- Swings about an upright pin at a walking robot's right side and carries the two links of one leg.
- Datum: pin axis x = 0, lower deck's top face z = 0, leg's middle plane y = 0; x points outward.
- Hip: the decks are 22.2 mm apart. The post runs on two flanged bushes: 6.03 mm outside, 2.5 mm long, flange 9 × 0.8 mm.
- Links: 6.1 mm thick, 9.5 mm high, pivoted at (23.5, 71) and (23.5, 30.4). Each turns on a 7.45 mm long sleeve that an M4 × 18 countersunk screw must clamp. The upper link is cranked: in the post it slopes from −24 to 36° outward of its pivot, and its lever, which runs on inward, from −38 to 22°. The lower link is straight and slopes from 14 to 67°. Slopes count as positive where they rise outward.
- Swing drive: a grooved stem, 3.47 × 12 mm, enters at x 25, z 11.2 from the side of the screw heads. Its shoulder is 9.5 mm from the middle plane and its groove lies on that plane. It must not turn.
- Stalled lift drive with the leg raised: 250 N outward and 170 N up at the upper pivot; 150 N along the lower link.
- 60 a year. Light, since it swings.

A low foot between the decks and a tall upright outside them give an L. At 60 a year I mill it from 6061-T6, 19.05 mm thick.

The foot is 20.4 mm high. With two 0.8 mm flanges that leaves 0.2 mm of end play in the 22.2 mm gap. One 6 mm bore takes both bushes.

The links pass through round-ended slots, 7.5 mm wide, between two cheeks. Each pivot screw is countersunk in one cheek and threads into the other, which clamps the sleeve. The upright is 11.5 mm wide, and bending is worst just above the foot: 250 N × 50 mm / 255 mm³ = 49 MPa. That leaves room for 5.8 mm lightening holes.

The foot is hollowed from below, down to a 1.6 mm roof. Under the swing stem's socket the pocket stays shallow and leaves 1 mm of wall. An M2.5 set screw from the outer face meets the stem's groove on the middle plane.

CAD program (CadQuery, mm):

```python
"""Right hip post. Here x runs outward from the pin's axis, y up from the lower deck's top face (the brief's z), and z from the middle plane toward the screw heads."""

from math import radians, tan
import cadquery as cq

IN_1_2 = 12.7
IN_3_4 = 19.05
M4_CLEAR = 4.2
M4_SINK = 8
SET_D = 2.5
LEAD_IN = 0.3
BUSH_SEAT = 6
POST_X, POST_W, POST_T, POST_TOP = 23.5, 11.5, IN_3_4, 86.5
POST_OUT = POST_X + POST_W / 2
FOOT_TAIL, FOOT_LOW, FOOT_HIGH, FOOT_FILLET = -4.5, 0.9, 21.3, 4.2
FOOT_POCKET_FROM, FOOT_POCKET_W, FOOT_POCKETS = 4.5, IN_1_2, ((27.5, 7.5), (22, 18.8))  # end and depth, from below; shallow under the swing stem's socket
UPPER_Z, LOWER_Z, POST_TOP_HOLE_Z = 71, 30.4, 80.5
POST_HOLE_D = 5.8
POST_HOLES = [(POST_X, POST_TOP_HOLE_Z), *[(POST_X, LOWER_Z + k * (UPPER_Z - LOWER_Z) / 4) for k in (1, 2, 3)],
              *[(x, z) for x in (6.5, 14, POST_X) for z in (6, 16.4)]]
POST_SLOTS = ((21.4, 58.1), (59, 84))
FOOT_HOLE_X, FOOT_HOLE_D, SWING_Z = 17.8, 3, 11.2
SWING_STUD_X = 25
SLOT_W = 7.5
STEM_L = 12
STEM_SEAT = 3.5
STEM_DRILL = 3.3
SOCKET_REAM, SOCKET_DEPTH = STEM_L + 0.5, STEM_L + 1


def stem_socket():
    return (
        cq.Workplane("XZ", origin=(SWING_STUD_X, SWING_Z, POST_T / 2))
        .polyline([
            (0, 0),
            (STEM_SEAT / 2 + LEAD_IN, 0),
            (STEM_SEAT / 2, -LEAD_IN),
            (STEM_SEAT / 2, -SOCKET_REAM),
            (STEM_DRILL / 2, -SOCKET_REAM),
            (STEM_DRILL / 2, -SOCKET_DEPTH),
            (0, -SOCKET_DEPTH - STEM_DRILL / 2 / tan(radians(59))),
        ])
        .close()
        .revolve(360, (0, 0, 0), (0, 1, 0))
    )


POST_PIVOTS = [(POST_X, UPPER_Z), (POST_X, LOWER_Z)]

inner = POST_X - POST_W / 2
post = (
    cq.Workplane("XY")
    .polyline([(FOOT_TAIL, FOOT_LOW), (POST_OUT, FOOT_LOW), (POST_OUT, POST_TOP), (inner, POST_TOP), (inner, FOOT_HIGH), (FOOT_TAIL, FOOT_HIGH)])
    .close()
    .extrude(POST_T / 2, both=True)
    .edges("|Z")
    .edges(cq.selectors.NearestToPointSelector((inner, FOOT_HIGH, 0)))
    .fillet(FOOT_FILLET)
)

for low, high in POST_SLOTS:
    post = post.cut(
        cq.Workplane("YZ", origin=(POST_X, (low + high) / 2, 0))
        .slot2D(high - low, SLOT_W)
        .extrude(POST_W / 2 + FOOT_FILLET, both=True)
    )
post = (
    post.faces(">X")
    .edges(cq.selectors.BoxSelector((POST_OUT - 1, FOOT_LOW + 1, -SLOT_W), (POST_OUT + 1, POST_TOP - 1, SLOT_W)))
    .chamfer(LEAD_IN)
)

post = (
    post.copyWorkplane(cq.Workplane("XY", origin=(0, 0, POST_T / 2)))
    .pushPoints(POST_HOLES)
    .hole(POST_HOLE_D)
    .pushPoints(POST_PIVOTS)
    .hole(4)
    .pushPoints(POST_PIVOTS)
    .cskHole(M4_CLEAR, M4_SINK, 90, depth=POST_T / 2)
    .pushPoints([(FOOT_HOLE_X, SWING_Z)])
    .hole(FOOT_HOLE_D)
    .cut(stem_socket())
)
post = (
    post.copyWorkplane(cq.Workplane("YZ", origin=(POST_OUT, SWING_Z, 0)))
    .pushPoints([(0, 0)])
    .hole(SET_D, POST_OUT - SWING_STUD_X)
)

for end, depth in FOOT_POCKETS:
    post = (
        post.copyWorkplane(cq.Workplane("XZ", origin=((FOOT_POCKET_FROM + end) / 2, FOOT_LOW, 0)))
        .pushPoints([(0, 0)])
        .slot2D(end - FOOT_POCKET_FROM, FOOT_POCKET_W)
        .cutBlind(-depth)
    )

for plane, y in (("XZ", FOOT_LOW), ("ZX", FOOT_HIGH)):
    post = (
        post.copyWorkplane(cq.Workplane(plane, origin=(0, y, 0)))
        .pushPoints([(0, 0)])
        .cskHole(BUSH_SEAT, BUSH_SEAT + 2 * LEAD_IN, 90, depth=FOOT_HIGH / 2)
    )

result = post
```
